- Task: keep chips and dust out of a ball nut, at either end, without adding drag. Bellows stop most of the dirt.
- Datum: the nut's axis and its open end.
- Recess in the nut: 38 across, 6 deep, 0.8 radius in the corner.
- Screw: 32 outside, 29.3 root, lead 5 right-hand; groove for 3.175 balls centred at radius 16.3.
- Held by the points of two set screws, 2 across, 165° apart, 3 from the open end, reaching in to radius 17.35.
- In the plane of those points, seen from the open end, the groove's centre stands 54° anticlockwise of one point and 141° clockwise of the other.
- One part must serve both ends; 6,000 a year.

Dirt travels along the screw's groove, so a plain ring would let it through. This ring has a helical lip, of 1.45 section radius, that fills most of the groove. The lip is set about 0.15 clear of the groove and the bore 0.2 clear of the crest, so hardly anything rubs, at the price of a true seal.

PA6 is moulded, and the lip spans 330°: under a full turn, so the mould opens straight. The ring is 37.7 across and 5.7 wide, loose enough to wind in along the thread. A 0.6 chamfer lets it pass the recess's rounded corner.

Two blind holes, 2.1 across and 1.5 deep, are drilled in a jig that takes the part by its lip, because their angle to the lip decides whether it meets the groove. Being closed all round, they keep the ring from swinging off its screws.

The model, in CadQuery:

```python
"""Wiper. The origin is on its axis at mid-width, 3.15 in from the nut's open end; z points into the nut, and the lip's middle lies on +x."""

from math import cos, radians, sin
import cadquery as cq

LEAD = 5
TRACK_R = 16.3  # to the balls' centres
CIRCUITS = 4  # of balls, in each half of the nut
FLAT_ANGLE = -15  # where one set screw goes in, through a flat on the nut's flange
STAGGER = 360 / CIRCUITS
SEAT_STEP = LEAD * (1 + 1 / CIRCUITS)
FLANGED_SEATS = [((90 + k * STAGGER) % 360, 20 + k * SEAT_STEP) for k in range(CIRCUITS)]
RECESS_L = 6
WIPER_D, WIPER_BORE = 37.7, 32.4
WIPER_W, WIPER_CHAMFER, LIP_R, LIP_ARC = 5.7, 0.6, 1.45, 330
FRONT_SCREWS = (FLAT_ANGLE, 180)
SET_SCREW_Z = 3
DOG_L = 1.5
DOG_HOLE = 2.1  # closed all round, so that the wiper can't swing off its screws


def polar(r, angle, z=0):
    return cq.Vector(r * cos(radians(angle)), r * sin(radians(angle)), z)


def radial(r, angle, z):
    """A place on the nut's side, with its z pointing outward and its x along the nut."""
    return cq.Plane(origin=polar(r, angle, z), xDir=(0, 0, 1), normal=polar(1, angle))


def on_track(angle, z=0):
    """The plane through the axis at a ball's centre: x outward, y along the nut."""
    return cq.Plane(origin=polar(TRACK_R, angle, z), xDir=polar(1, angle), normal=polar(1, angle - 90))


def track(start, arc, z=0):
    """The helix of the balls' centres that passes angle 0 at height z, from start over arc degrees."""
    rise = LEAD / 360
    helix = cq.Wire.makeHelix(LEAD, rise * arc, TRACK_R, center=cq.Vector(0, 0, z + rise * start))
    return helix.rotate(cq.Vector(0, 0, 0), cq.Vector(0, 0, 1), start)


def groove_z(seats):
    """Where the nut's ball groove first passes angle 0. The seats hold the parts that return the balls, each midway between two turns."""
    angle, z = seats[0]
    return (z + LEAD / 2 - LEAD * angle / 360) % LEAD


def dog_holes():
    """The mouth of each hole that takes a set screw's point, on the wiper. The same two serve at either end of the nut."""
    wiper_z = RECESS_L - WIPER_W / 2
    wiper_angle = 360 * (wiper_z - groove_z(FLANGED_SEATS)) / LEAD
    return [radial(WIPER_D / 2, a - wiper_angle, SET_SCREW_Z - wiper_z) for a in FRONT_SCREWS]


def moulded_wiper():
    """Its lip runs in the screw's groove."""
    lip = (
        cq.Workplane(on_track(-LIP_ARC / 2, -LEAD * LIP_ARC / 720))
        .circle(LIP_R)
        .sweep(track(-LIP_ARC / 2, LIP_ARC), isFrenet=True)
        .intersect(cq.Workplane("XY").cylinder(WIPER_W, WIPER_D / 2))
    )
    ring = (
        cq.Workplane("XY")
        .cylinder(WIPER_W, WIPER_D / 2)
        .faces(">Z")
        .edges()
        .chamfer(WIPER_CHAMFER)
        .faces(">Z")
        .workplane()
        .hole(WIPER_BORE)
    )
    return ring.union(lip)


wiper = moulded_wiper()
for mouth in dog_holes():
    wiper = wiper.cut(cq.Workplane(mouth).circle(DOG_HOLE / 2).extrude(-DOG_L))

result = wiper
```
